- Locks the fold in a drone's arm. Turned by a gloved hand, it joins a fixed half shell to the tongue that swings into it.
- Datum: the flat face at the shell's root, x outward along the arm.
- Shell thread: right-hand, 42 mm core, 44.6 mm crest, lead 6 mm, three turns from x = 4. Ridges are 2.1 mm wide at the root.
- Shell and tongue share a cone: 42 mm diameter at x = 24, narrowing 1 in 10. The shell ends at x = 35, the tongue at x = 62.
- An O-ring on the tongue at x = 57 has a 39.5 mm outside diameter.
- A 30 mm tube continues outward. The unlocked sleeve must slide along it and stay on.
- Load: 110 N upward, 370 mm from the datum.
- Dust, mist, rinsing.
- 18,000 a year.

The joint sees 110 x 0.37 = 41 N m, so it must be free of play. The sleeve therefore wedges on the cone and stops on nothing else: its mouth stays 2 mm off the root face and its floor 2 mm off the tongue's end. That leaves take-up for wear.

It is moulded in PA6-GF30, then bored and threaded on a lathe, because the cone's fit decides whether the joint rattles. The groove is 2.5 mm wide and 45.1 mm in diameter, loose on the ridges, so the cone does the centring. At the O-ring the cone is 38.7 mm, which squeezes the ring by 0.4 mm a side; its drag resists unscrewing.

The sleeve is 65 mm long and 50 mm in diameter. Two framed bars stand 2.2 mm proud for a gloved grip. The end floor has a 30.6 mm hole, so the sleeve slides on the tube. The wall is thinnest, about 2 mm, over the thread's run-out.

The model, in CadQuery:

```python
"""Lock sleeve. Its mouth is at x = 0, which is 2 mm outward of the brief's datum.

KNUCKLE_X, THREAD_FROM, CONE_FROM, SLEEVE_AT and cone() count from a point 9 mm inward of that datum.
"""

import cadquery as cq

DRAFT = 1
KNUCKLE_X = 9
SHELL_D = 42
THREAD_LEAD, THREAD_FROM, THREAD_TURNS, THREAD_H = 6, 13, 3, 1.3
SLEEVE_D = 50
SLEEVE_L = 65
CONE_FROM, CONE_TAPER, TAKE_UP = 33, 1 / 10, 2  # the sleeve's cone wedges half shell, tube and tongue together; its mouth and floor stay free
SLEEVE_AT, SLEEVE_DEPTH = KNUCKLE_X + TAKE_UP, SLEEVE_L - 3
TUBE_D = 30


def rod(d, a, b):
    """A round bar along x from a to b."""
    return cq.Workplane("YZ", origin=(a, 0, 0)).circle(d / 2).extrude(b - a)


def spindle(profile):
    """Revolves (x, radius) about x."""
    return cq.Workplane("XY").polyline(profile).close().revolve(360, (0, 0, 0), (1, 0, 0))


def helical(section, angle, lead):
    """Sweeps (z, radius) along so many degrees of a right-hand thread about z."""
    path = cq.Wire.makeHelix(lead, lead * angle / 360, section[0][1])
    return (
        cq.Workplane("XZ")
        .polyline([(r, z) for z, r in section])
        .close()
        .sweep(cq.Workplane(obj=path), isFrenet=True)
    )


def square_groove(width, bore, d, lead, angle=360):
    return helical([(-width / 2, bore / 2 - 0.7), (-width / 2, d / 2), (width / 2, d / 2), (width / 2, bore / 2 - 0.7)], angle, lead)


def cone(x):
    """The place and radius of the fold's locking cone."""
    return x, (SHELL_D - CONE_TAPER * (x - CONE_FROM)) / 2


SLEEVE_BORE, SLEEVE_GROOVE = SHELL_D + 0.2, (2.5, SHELL_D + 2 * THREAD_H + 0.5)  # the groove's width and diameter
GROOVE_FROM = THREAD_FROM - SLEEVE_AT + 0.1
RELIEF = (GROOVE_FROM + (THREAD_TURNS - 0.45) * THREAD_LEAD, GROOVE_FROM + (THREAD_TURNS + 0.6) * THREAD_LEAD)
SLEEVE_CONE = [(x - SLEEVE_AT, r) for x, r in (cone(CONE_FROM - (SLEEVE_BORE - SHELL_D) / CONE_TAPER), cone(SLEEVE_AT + SLEEVE_DEPTH))]
SLEEVE_INSIDE = [(0, SLEEVE_BORE / 2 + 0.5), (0.5, SLEEVE_BORE / 2), *SLEEVE_CONE]

r, depth = SLEEVE_D / 2, SLEEVE_DEPTH
rings = [point for x in range(8, SLEEVE_L - 6, 6) for point in ((x - 0.8, r), (x, r - 0.4), (x + 0.8, r))]
groove = square_groove(SLEEVE_GROOVE[0], SLEEVE_BORE, SLEEVE_GROOVE[1], THREAD_LEAD).val()

# A grip bar with two pockets in its outer face
grip = (
    cq.Workplane("XY", origin=(SLEEVE_L / 2 + 2, r - 0.8, 0))
    .placeSketch(cq.Sketch().rect(SLEEVE_L - 18, 6).vertices().fillet(1.5))
    .extrude(6, both=True, taper=2)
)
pockets = (
    cq.Workplane("XZ", origin=(SLEEVE_L / 2 + 2, r + 4, 0))
    .placeSketch(cq.Sketch().push([(-11.2, 0), (11.2, 0)]).rect(20.8, 8.6).reset().vertices().fillet(1))
    .extrude(3.9, taper=DRAFT)
)
grip = grip.cut(pockets)

sleeve = (
    spindle([(0, 0), (0, r), *rings, (SLEEVE_L - 2, r), (SLEEVE_L, r - 2), (SLEEVE_L, 0)])
    .union(grip)
    .union(grip.mirror("XZ"))
    .cut(rod(TUBE_D + 0.6, 0, SLEEVE_L))
    .cut(spindle([(0, 0), *SLEEVE_INSIDE, (depth, 0)]))
)
for k in range(-1, THREAD_TURNS):
    start = cq.Plane.named("YZ", (GROOVE_FROM + THREAD_LEAD * k, 0, 0))
    sleeve = sleeve.cut(cq.Workplane(obj=groove.moved(cq.Location(start))))
sleeve = sleeve.cut(rod(SLEEVE_GROOVE[1] + 0.2, *RELIEF))

result = sleeve
```
